Requirements for a clamping piece that locks a camera shelf to its vertical rail. A hand lever on an M4 bolt squeezes it. Depths are measured inward from the lever's face, distances from the bolt's axis.
- On one side, the rail's 45° undercut flank runs from 5.3 mm out at 9.5 mm deep to 8.3 mm out at 12.5 mm deep.
- On the other side, the shelf offers a flat face 9 mm deep, up to 7.3 mm out.
- The bolt passes through and threads into the shelf. It pulls with about 600 N.
- The shelf must hold 70 N downward by friction.
- A third of a turn must free it.
- Window in the shelf: 15 mm across the rail's depth, 10.6 mm along the rail. Its wall on the flank's side ends 7.5 mm deep.
- Dry outdoor use; 30,000 a year.

I make it a rocking clamp: a toe on the rail's flank, a heel on the shelf, and the lever bearing on a ridge between them. Toe and heel both touch about 6 mm from the bolt, but they don't share the pull equally. The 45° flank pushes the toe sideways as hard as it pushes it back, 10.3 mm deep, and the window's wall takes that thrust at its edge, 2.8 mm less deep. With T at the toe, T × (6.1 + 2.8) = (600 − T) × 6.2, so the toe takes about 246 N and the heel 354 N. The 246 N at the toe becomes about 350 N square to the 45° flank, and the fixed flank opposite sees the same. With friction of 0.15 that holds 2 × 350 × 0.15 = 105 N, against the 70 N needed.

The ridge stands 0.4 mm proud and lets the jaw tilt until both ends bear. For the same reason the bolt hole is 4.8 mm wide.

Beside the hole 5.2 mm of width remains, 5.1 mm thick. There the heel's 354 N × 6.2 mm gives about 97 MPa, which die-cast zinc carries. Nickel plating guards against corrosion.

CAD program (CadQuery, mm):

```python
"""Shelf jaw. A rocking clamp: the lever bears on a ridge, between the toe on the rail's flank and the heel on the shelf."""

import math
import cadquery as cq

DRAFT = 1
RAIL_HALF = 13.5
JAW_X = 3
JAW_Y = -23

JAW, JAW_HEEL, JAW_ROCKER = (-4.4, 10, 10), 5.5, 0.4

flank, floor = -RAIL_HALF - JAW_Y, -14 - JAW_Y

# z runs inward from the ridge
x0, x1 = JAW[0] - 0.2 - JAW_X, JAW[1] - JAW_X
body = (
    cq.Workplane("XY", origin=((x0 + x1) / 2, 0, JAW_ROCKER))
    .placeSketch(cq.Sketch().rect(x1 - x0, JAW[2]).vertices().fillet(1))
    .extrude(flank + 1.6 - JAW_ROCKER, taper=0.6)
)

narrowing = 2 * JAW_ROCKER * math.tan(math.radians(30))
ridge = (
    cq.Workplane("XY")
    .rect(2.4 - narrowing, JAW[2] - 0.4 - narrowing)
    .workplane(offset=JAW_ROCKER)
    .rect(2.4, JAW[2] - 0.4)
    .loft(ruled=True)
)

profile = (
    cq.Workplane("XZ")
    .polyline([
        (-5.3 - JAW_X, flank + 3),
        (-1.3 - JAW_X, flank - 1),
        (-2.8, 5.5),
        (3.5, 5.5),
        (JAW_HEEL, floor),
        (9, floor),
        (9, 15),
        (-5.3 - JAW_X, 15),
    ])
    .close()
    .extrude(6, both=True)
)

bore = cq.Workplane("XY").circle(2.4).extrude(6, taper=DRAFT)

result = body.union(ridge).cut(profile).cut(bore)
```
